Bit spindle and servo must share one axis. You are designing the body that joins them on a small automatic screwdriver.

Datum: the bit's axis at the body's lower face, z up, y rearward.

- **Plate below:** bore 22 diameter, 6 deep; four M4 screws from below at x ±16.5, y ±15.
- **Spindle:** two bearings 16 x 5 with a 5 mm spacer between them, resting on the plate at z = -6. The 8 mm shaft ends at z = 19.
- **Coupling:** 19 diameter, 25 long, from z 11 to 36; set screws face forward at z 16 and 31 and must be reachable.
- **Servo above:** 40 mm square, pilot 30, shaft 8 diameter and 25 long; M4 screws at (-16.26, 16.26) and (16.26, -16.26).
- **Head cover behind:** at y = 21.5.

Peak torque is 0.95 N m. The bit pushes the spindle up with 43 N. 300 a year.

I bore both ends of one 6061 block, so that the servo and the bearings are held by the same piece. It measures 44 x 41.5 mm, with its back at y = 20.5, 1 mm from the cover.

Height follows from the shafts. At 45 mm the servo's shaft ends at z = 20, 1 mm above the spindle, and the coupling grips both.

Below, a 21.95 mm pilot projects 5.9 mm into the plate. The 16 mm bearing seat starts inside that pilot and is cut in the same set-up, so plate and spindle share a centre. The seat ends at z = 9.1, leaving the bearings 0.1 mm of end play. A 14 mm neck above it forms the ledge that takes the upward push.

From the top, a 30 mm bore, 34.5 mm deep, centres the servo and clears the coupling. An 11 x 26 mm window in front spans z 11 to 37, so a key reaches both set screws.

CAD program (build123d, mm):

```python
"""Driver housing. Both bearings of the spindle and the servo's pilot lie in it; the window gives the key a way to the coupling."""

import math
from build123d import *

PITCH = {3: 0.5, 4: 0.7, 5: 0.8, 6: 1.0, 8: 1.25}  # ISO coarse threads
LEAD_IN, PILOT_PLAY = 0.5, 0.05  # spigots and shanks are so much under their holes


def grid(xs, ys):
    return [(x, y) for x in xs for y in ys]


def pair(v, middle=0):
    return (middle - v, middle + v)


SPINDLE_BEARING = (8, 16, 5)
DRIVER_H = 45
DRIVER_BOLTS = grid(pair(16.5), pair(15))
SERVO_PILOT = 30
SERVO_HOLES = [(-16.26, 16.26), (16.26, -16.26)]
DRIVER_PILOT, DRIVER_PILOT_L, BEARING_SPACER, BEARING_PLAY, DRIVER_NECK, DRIVER_ROOM = 22, 6, 5, 0.1, 14, 34.5
BEARINGS_L = 2 * SPINDLE_BEARING[2] + BEARING_SPACER
UP = (0, 0, 1)
DOWN = (0, 0, -1)
CUT = Mode.SUBTRACT


def outline(*corners):
    """A polygon; a corner's third number is its radius."""
    turning = sum(a[0] * b[1] - a[1] * b[0] for a, b in zip(corners, corners[1:] + corners[:1]))
    with BuildSketch() as sketch:
        Polygon(*[c[:2] for c in (corners if turning > 0 else corners[::-1])], align=None)
        for x, y, *radius in corners:
            if radius and radius[0]:
                fillet(sketch.vertices().sort_by_distance((x, y, 0))[0], radius[0])
    return sketch.sketch


def rect(x0, x1, y0, y1, radius=0):
    return outline((x0, y0, radius), (x1, y0, radius), (x1, y1, radius), (x0, y1, radius))


def windows(centres, w, h, radius=0):
    """Rectangles, or slots if the radius is half the smaller side."""
    with BuildSketch() as sketch:
        with Locations(*centres):
            if 2 * radius >= min(w, h):
                SlotOverall(max(w, h), min(w, h), rotation=0 if w > h else 90)
            elif radius:
                RectangleRounded(w, h, radius)
            else:
                Rectangle(w, h)
    return sketch.sketch


def along_z(sketch, z0, z1, mode=Mode.ADD, plane=Plane.XY):
    extrude(plane.offset(z0) * sketch, z1 - z0, dir=plane.z_dir, mode=mode)


def along_y(sketch, y0, y1, mode=Mode.ADD):
    """Extrudes a sketch in (x, z)."""
    along_z(sketch, -y1, -y0, mode, Plane.XZ)


def turned(*profile, mode=Mode.ADD):
    """Revolves a half section in (radius, z)."""
    revolve(Plane.XZ * outline(*profile), Axis.Z, mode=mode)


def at_z(points, z):
    return [(x, y, z) for x, y in points]


def facing(points, way):
    return Locations(*[Plane(p, z_dir=way).location for p in points])


def boss(points, way, d, length, mode=Mode.ADD):
    with facing(points, way):
        Cylinder(d / 2, length, align=(Align.CENTER, Align.CENTER, Align.MIN), mode=mode)


def drill(points, way, d, depth):
    boss(points, way, d, depth, CUT)


def countersink(points, way, d, outer):
    with facing(points, way):
        Cone(outer / 2, d / 2, (outer - d) / 2, align=(Align.CENTER, Align.CENTER, Align.MIN), mode=CUT)


def bore(points, way, d, depth):
    """A fitted hole with its lead-in."""
    drill(points, way, d, depth)
    countersink(points, way, d, d + 2 * LEAD_IN)


def tap(points, way, size, depth):
    """A blind thread, drilled three pitches deeper."""
    drill(points, way, size, depth)
    drill(points, way, size - PITCH[size], depth + 3 * PITCH[size])


ORIGIN = [(0, 0, 0)]


def spigot(d, length):
    """A pilot on z = 0 with its lead-in; it points down if the length is negative."""
    r = (d - PILOT_PLAY) / 2
    turned((0, 0), (r, 0), (r, length - math.copysign(LEAD_IN, length)), (r - LEAD_IN, length), (0, length))


with BuildPart() as part:
    along_z(rect(-22, 22, -21, 20.5, 1), 0, DRIVER_H)
    spigot(DRIVER_PILOT, BEARING_PLAY - DRIVER_PILOT_L)
    bore([(0, 0, DRIVER_H)], DOWN, SERVO_PILOT, DRIVER_ROOM)
    bore([(0, 0, BEARING_PLAY - DRIVER_PILOT_L)], UP, SPINDLE_BEARING[1], BEARINGS_L)
    drill(ORIGIN, UP, DRIVER_NECK, DRIVER_H)
    along_y(windows([(0, 24)], 11, 26, 5.5), -21, -12, CUT)
    tap(at_z(SERVO_HOLES, DRIVER_H), DOWN, 4, 10)
    tap(at_z(DRIVER_BOLTS, 0), UP, 4, 10)

result = part.part
```
